- This part grips one end of a toothed drive belt at the end of a hollow beam, and carries two stop buffers. 1,000 a year.
- Datum: the beam's end face; heights from its underside.
- Belt: HTD 5M, 20 wide, teeth down, arriving along the beam with its back at height 57. Pull up to 1,630 N.
- Backing block: its face lies on the datum, with a channel 20.5 wide and 6.8 deep from height 2.5 to 58. Six M3 screws come through it, 14 either side of the middle, at heights 18.5, 31 and 47.5.
- Beam's hollow: 41 wide from height 28 to 51.5, narrowing to 36 at 55.5, then a 23 slot. Below, it narrows again to 36 at height 25 and stays so down to its floor at height 13.
- Guide rail: 15 wide, in the middle of the floor, up to height 25. It ends 9 mm inside the datum.
- Runner blocks, up to height 34, may come within 9.8 mm of the datum in a crash.
- Buffers: 15 diameter, M4 × 6 studs, at height 43 and 10 either side. The pair pushes outward with 3,900 N.

There is little length for a straight clamp along the belt, so the belt turns down over a nose and is clamped upright in the channel. The nose is a quarter of a 16-tooth pulley with four grooves. Eight more follow straight below, so twelve teeth share 1,630 N, about 136 N each.

All of this is one constant profile, so the jaw is sawn from a toothed extrusion in 6061-T6. Milling then frees the 20 mm toothed middle and leaves wings, 35 wide overall, that seat on the backing block. When they seat, the belt is squeezed by 0.2 mm, set by the sizes and not by the screws' torque.

The jaw reaches 7.5 mm into the beam, 1.5 mm short of the rail and 2.3 mm short of the runner blocks. Only the buffers' boss goes to 9.5, and it starts at height 35, above them. Below 14.5 the jaw stays outside the beam. The wings' tops slope away under the beam's lips. The buffers' threads are blind, so the studs cannot reach the belt.

The model, in build123d:

```python
"""Clamp jaw. The belt turns down over its toothed nose and is clamped along its back; its wings seat on the base."""

import math
from build123d import *

PITCH = {3: 0.5, 4: 0.7, 5: 0.8, 6: 1}
RUN_OUT = 2  # pitches of drilled hole under a thread
DIE_R = 0.4
BELT_W, BELT_Z, BELT_PITCH = 20, 57, 5
BELT_BACK = 1.17
BELT_LAND = 0.57
GROOVE_W = 3.2
GROOVE_DEEP = 2.2
CLAMP_Z0 = 2.5
CLAMP_Z1 = 58
CHANNEL_DEEP = 6.8
JAW_W, JAW_FACE, JAW_SQUEEZE, WING_Z = 35, -7.5, 0.2, 52
JAW_TAIL = (0.3, 14.5, 1)  # gap, height and radius: below this height the jaw keeps outside the beam
BOSS_FACE, BOSS_Z = -9.5, (35, 51)  # the buffers' seat, above the runner blocks
JAW_TEETH, NOSE_TEETH, JAW_FIRST = 8, 4, 2.8  # clamped, and in the nose, which is a quarter of a pulley
CLAMP_SPOTS = [(x, z) for z in (18.5, 31, 47.5) for x in (-14, 14)]
BUFFER_THREAD = 7.2
BUFFER_SPOTS = [(-10, 43), (10, 43)]
BEND_R = 4 * NOSE_TEETH * BELT_PITCH / (2 * math.pi)
BEND_Y, BEND_Z = CHANNEL_DEEP + JAW_SQUEEZE - BELT_BACK - BEND_R, BELT_Z - BELT_BACK - BEND_R
NOSE_R = BEND_R - BELT_LAND
JAW_LAND, JAW_TOP = BEND_Y + NOSE_R, BEND_Z + NOSE_R
SIDES = (-1, 1)
DOWN = (Align.CENTER, Align.CENTER, Align.MAX)


def facing(way, at):
    """The plane of a face that looks that way, at that coordinate; on upright faces its y is the height."""
    normal, across = {"+X": ((1, 0, 0), (0, 1, 0)), "-X": ((-1, 0, 0), (0, -1, 0)), "+Y": ((0, 1, 0), (-1, 0, 0)),
                      "-Y": ((0, -1, 0), (1, 0, 0)), "+Z": ((0, 0, 1), (1, 0, 0)), "-Z": ((0, 0, -1), (1, 0, 0))}[way]
    return Plane(tuple(abs(n) * at for n in normal), across, normal)


def on(way, at, spots):
    return [facing(way, at).location * Pos(*spot) for spot in spots]


def brick(xs, ys, zs, mode=Mode.ADD):
    with Locations((xs[0], ys[0], zs[0])):
        Box(xs[1] - xs[0], ys[1] - ys[0], zs[1] - zs[0], align=Align.MIN, mode=mode)


def drilled(places, d, depth):
    with Locations(*places):
        Cylinder(d / 2, depth, align=DOWN, mode=Mode.SUBTRACT)


def tapped(places, m, depth):
    drilled(places, m, depth)
    drilled(places, m - PITCH[m], depth + RUN_OUT * PITCH[m])


def rounded(corners):
    """A sketch through corners (x, y) or (x, y, radius)."""
    with BuildSketch() as flat:
        with BuildLine():
            Polyline([c[:2] for c in corners], close=True)
        make_face()
        for radius in sorted({c[2] for c in corners if len(c) > 2}):
            spots = [c[:2] for c in corners if c[2:] == (radius,)]
            fillet([v for v in flat.vertices() if any(math.dist((v.X, v.Y), s) < 1e-4 for s in spots)], radius)
    return flat.sketch


def jaw_section():
    """Extruded; x is the jaw's y, and y its height."""
    tail, heel, radius = JAW_TAIL
    with BuildSketch() as section:
        add(rounded([(JAW_FACE, heel, DIE_R), (tail, heel, radius), (tail, CLAMP_Z0, DIE_R), (JAW_LAND, CLAMP_Z0, DIE_R),
                     (JAW_LAND, JAW_TOP, NOSE_R), (JAW_FACE, JAW_TOP, DIE_R), (JAW_FACE, BOSS_Z[1], DIE_R),
                     (BOSS_FACE, BOSS_Z[1], DIE_R), (BOSS_FACE, BOSS_Z[0], DIE_R), (JAW_FACE, BOSS_Z[0], DIE_R)]))
        grooves = [Pos(JAW_LAND, BEND_Z - JAW_FIRST - k * BELT_PITCH) for k in range(JAW_TEETH)]
        grooves += [Pos(BEND_Y, BEND_Z) * Rot(0, 0, math.degrees((k * BELT_PITCH - JAW_FIRST) / BEND_R)) * Pos(NOSE_R, 0)
                    for k in range(1, NOSE_TEETH + 1)]
        with Locations(*grooves):
            SlotOverall(2 * GROOVE_DEEP, GROOVE_W, mode=Mode.SUBTRACT)
        fillet([v for v in section.vertices() if any((Vector(v) - g.position).length < GROOVE_W / 2 + 0.05 for g in grooves)], DIE_R)
    return section.sketch


with BuildPart() as jaw:
    extrude(Plane.YZ * jaw_section(), JAW_W / 2, both=True)
    for xs in ((-JAW_W / 2, -BELT_W / 2), (BELT_W / 2, JAW_W / 2)):
        brick(xs, (0, JAW_LAND), (CLAMP_Z0, CLAMP_Z1), Mode.SUBTRACT)
    for side in SIDES:  # the wings slope away under the beam's lips
        slope = rounded([(side * BELT_W / 2, JAW_TOP), (side * JAW_W / 2, WING_Z), (side * JAW_W / 2, JAW_TOP)])
        extrude(Plane.XZ * slope, -JAW_FACE, both=True, mode=Mode.SUBTRACT)
    drilled(on("-Y", BOSS_FACE, CLAMP_SPOTS), 3, -BOSS_FACE)
    tapped(on("-Y", BOSS_FACE, BUFFER_SPOTS), 4, BUFFER_THREAD)

result = jaw.part
```
